A muscle sensor in a prosthetic arm reads microvolts from the skin. This part touches the skin and carries the signal through the sensor's housing to its amplifier board. Heights count from the housing's skin side, inward.

- The housing is 1.9 mm thick here, with a 2.3 mm hole.
- The board lies from 1.9 to 2.9 mm, with a 2.2 mm hole and a contact ring on its inner face.
- The lid begins at 6.0 mm.
- Three of these sit in a row at 10.5 mm pitch, with at least 3 mm between their skin faces.
- The skin face is at least 6 mm across, with any rounding, and stands 1 to 2 mm proud, with nothing sharp.
- It also holds the board in place.
- Sweat all day; the material must be acceptable on skin. The stud is bedded in epoxy where it passes through the housing, to keep sweat off the board.
- 1,200 a year.

Sweat and skin contact point to stainless 316, turned from bar and passivated. One piece from skin to board avoids a joint in the signal's path.

The head is 7 mm across, which leaves 3.5 mm to its neighbour. It stands 1.5 mm proud, and its rim is rounded to 1 mm so that it presses without cutting in.

An M2 stud passes through housing and board. A nut on the board's contact ring clamps the stack and makes the connection in one step. The stud is 5.1 mm long. A 1.6 mm nut on the board ends at 4.5 mm, so 0.6 mm of thread shows and 0.9 mm stays free under the lid.

Behind the head the stud is necked to 1.5 mm over 1.1 mm. This gives the thread a clean run-out, and the neck lies inside the housing's wall. The clamped head alone would not keep sweat out of the hole. Epoxy under the head and in the 0.4 mm gap round the neck seals it; the contact ring and the thread under the nut must stay clean of it.

The model, in CadQuery:

```python
"""Electrode."""

import cadquery as cq

LEAD_IN = 0.3
ELECTRODE_D = 7
ELECTRODE_HEAD = 1.5
ELECTRODE_EDGE = 1
ELECTRODE_RELIEF = 1.1
ELECTRODE_NECK = 1.5
ELECTRODE_STUD = 5.1

electrode = (
    cq.Workplane("XY")
    .workplane(offset=-ELECTRODE_HEAD)
    .circle(ELECTRODE_D / 2)
    .extrude(ELECTRODE_HEAD)
    .faces("<Z")
    .edges()
    .fillet(ELECTRODE_EDGE)
)
neck = cq.Workplane("XY").circle(ELECTRODE_NECK / 2).extrude(ELECTRODE_RELIEF)
stud = (
    cq.Workplane("XY")
    .workplane(offset=ELECTRODE_RELIEF)
    .circle(1)
    .extrude(ELECTRODE_STUD - ELECTRODE_RELIEF)
    .faces(">Z")
    .chamfer(LEAD_IN)
)  # M2

result = electrode.union(neck).union(stud)
```
